Each of a plasma table's two cable drag chains needs a moving end that tows it: 60 pieces a year.

The datum is on the mounting plate, below the chain's last pivot, with x along the chain. The last link is 50 mm wide and has a 6.2 mm eye in each side, 23 mm above the plate. It must swing freely. An M6 screw from each side forms the pivot, with a thin lock nut on the outside.

The mounting plate has holes for two M5 screws at x = 4, 8 mm either side of the middle. A cable clamp, 12 mm long and 37.4 mm wide, stands on your part at x = -9. Its M5 bolt passes through to the plate, 3 mm off the middle. On one chain it is to the left and on the other to the right, and I want one part for both.

The pull is below 50 N, reversing at every stroke.

The part is a small channel: a base on the plate and an ear on each side of the link. It is folded from 3 mm S235, laser cut and painted.

It is 50.6 mm wide inside, which leaves the link 0.3 mm each side. The ears are 34 mm wide and end in a 17 mm radius round the pivot, 40 mm above the plate, so no corner catches the cables.

The pivot holes are tapped M6. Three millimetres hold only three turns of thread. That is ample for half of 50 N, and the lock nut outside keeps the screw from working loose as the pull reverses.

In the base are two 5.5 mm holes for the fixing screws. The clamp's bolt gets a crosswise slot, 5.5 mm wide, with 6 mm between its end centres. The bolt fits at 3 mm to either side, so one part serves both chains. The 34 mm length has room for the clamp and the screw heads, one behind the other.

The part in CadQuery (millimetres):

```python
"""Chain ear."""

import cadquery as cq

LINK_W = 50
SADDLE_BOLT = -3
EAR_L, EAR_T, EAR_PIVOT, EAR_SCREWS, EAR_SADDLE = 34, 3, 23, [(4, -8), (4, 8)], -9
EAR_W = LINK_W + 0.6 + 2 * EAR_T


def channel(length, width, height, t):
    """A folded U that stands on the XY plane and runs along x; each bend has an inside radius of t."""
    outside = (
        cq.Workplane("XY")
        .box(length, width, height, centered=(True, True, False))
        .edges("|X and <Z")
        .fillet(2 * t)
    )
    inside = (
        cq.Workplane("XY", origin=(0, 0, t))
        .box(2 * length, width - 2 * t, height, centered=(True, True, False))
        .edges("|X and <Z")
        .fillet(t)
    )
    return outside.cut(inside)


def chain_end_holes(screws, saddle, t):
    """Two screw holes, and a slot that takes the saddle's bolt either way round."""
    return (
        cq.Workplane("XY")
        .pushPoints(screws)
        .circle(2.75)
        .extrude(t)
        .union(
            cq.Workplane("XY")
            .center(saddle, 0)
            .slot2D(2 * abs(SADDLE_BOLT) + 5.5, 5.5, 90)
            .extrude(t)
        )
    )


def make_chain_ear():
    outline = cq.Workplane("XZ").slot2D(2 * EAR_PIVOT + EAR_L, EAR_L, 90).extrude(EAR_W, both=True)
    pivots = cq.Workplane("XZ").center(0, EAR_PIVOT).circle(6 / 2).extrude(EAR_W, both=True)
    return (
        channel(2 * EAR_L, EAR_W, 50, EAR_T)
        .intersect(outline)
        .cut(chain_end_holes(EAR_SCREWS, EAR_SADDLE, EAR_T))
        .cut(pivots)
    )


result = make_chain_ear()
```
